Between the copper and the steel of each stator slot in a 400 V servo motor there must be insulation that survives having the coil drawn over it. The slot begins 45 mm from the motor's axis, 3.7 mm wide, and widens between teeth of 4.2 mm set 10° apart; it ends in a round of 3.3 mm radius centred 62 mm out. The core is 36 mm long. The coil enters through a 2.2 mm mouth on the inner side, and a separate cap, drawn in with it, closes that side, its legs going inside this part. The coil starts to bend into its heads 21.5 mm from the core's middle. The winding is class 155 and is impregnated with resin. 360,000 a year.

This is a U of class 155 laminate, polyester film with fleece, die-cut flat and creased hot round a former, since at 360,000 a year a flat blank and one bend is the least work. It is 0.25 mm thick: it stands up by itself in the slot, yet takes only 0.5 mm of the width.

It follows both flanks and the round bottom and stays open toward the bore, so the wires can drop in and the cap's legs can slide inside it. The legs run right down to the start of the slot, so no steel shows beside the copper.

At 42 mm it stands 3 mm out of the core at each end. That gives a creepage path round the sharp edge of the last sheet, and it still ends 0.5 mm before the coil begins to bend.

The model, in CadQuery:

```python
"""Slot liner."""

from math import cos, radians, sin, tan
import cadquery as cq

BORE_D = 88
SLOTS = 36
TOOTH_W = 4.2
TIP_H = 1
SLOT_END = 62
SLOT_PITCH = 360 / SLOTS
SLOT_START = BORE_D / 2 + TIP_H
LINER_T, LINER_L = 0.25, 42


def slot_half(r, inset=0.0):
    """Half the width of a slot between parallel-sided teeth."""
    a = radians(SLOT_PITCH / 2)
    return r * tan(a) - (TOOTH_W / 2 + inset) / cos(a)


def slot_corners(start, inset=0.0):
    """A round-bottomed slot along +x: where a flank begins, where it meets the round, and the round's radius."""
    a = radians(SLOT_PITCH / 2)
    radius = SLOT_END * sin(a) - TOOTH_W / 2 - inset
    return (start, slot_half(start, inset)), (SLOT_END - radius * sin(a), radius * cos(a)), radius


def slot_room(start, inset=0.0):
    (x0, y0), (x1, y1), radius = slot_corners(start, inset)
    return (
        cq.Workplane("XY")
        .moveTo(x1, y1)
        .lineTo(x0, y0)
        .lineTo(x0, -y0)
        .lineTo(x1, -y1)
        .threePointArc((SLOT_END + radius, 0), (x1, y1))
        .close()
    )


liner = (
    slot_room(SLOT_START)
    .extrude(LINER_L / 2, both=True)
    .cut(slot_room(SLOT_START - 1, LINER_T).extrude(LINER_L / 2, both=True))
)

result = liner
```
